At each end of a robot's swing, a steel slider is pushed along a fixed bar until it meets a stop. This part softens the meeting, ahead of a metal ring that crushes only in a crash.

Requirements:
- It sits on the 40 mm bar and stays there without a fastener.
- Behind it is the crush ring's flat end plate, 80 mm across. In front comes the slider's flat face, about 100 mm across.
- With the slider in mid-position, its face is 88 mm from the end plate. At least 73 mm of that must stay free for travel, since the slider is pushed that far at the end of the robot's working range.
- A cast pad lies 54 mm below the bar's axis.
- Load: the drive's peak torque, 7.8 kNm at a radius of 0.25 m, gives 31 kN.
- Oil mist and dust, 5 to 35 °C.
- 800 a year.

A plain thick ring does the job: 80 mm outside, like the end plate behind it, and 12 mm long. That leaves the slider 76 mm of free travel.

NBR stands the oil mist, and a two-plate mould presses the ring in one piece. The bore is 39.5 mm, so the rubber grips the 40 mm bar by its own stretch and needs no screw.

At 31 kN the flat face, about 3,080 mm², bears 10 N/mm². Rubber keeps its volume, so it must bulge: squeezed from 12 to 9 mm, it grows to a radius of about 45. The pad below, at 54, stays clear of it. Both outer edges are rounded by 3 mm, so that they don't pinch and tear between the steel faces.

CAD program (CadQuery, mm):

```python
"""Waist buffer."""

import cadquery as cq

STOP_BAR_D = 40
WAIST_BUFFER = (STOP_BAR_D - 0.5, 80, 12)

bore, outside, length = WAIST_BUFFER
buffer = (
    cq.Workplane("XY")
    .circle(outside / 2)
    .circle(bore / 2)
    .extrude(length)
    .edges(cq.selectors.RadiusNthSelector(-1))
    .fillet(3)
)

result = buffer
```
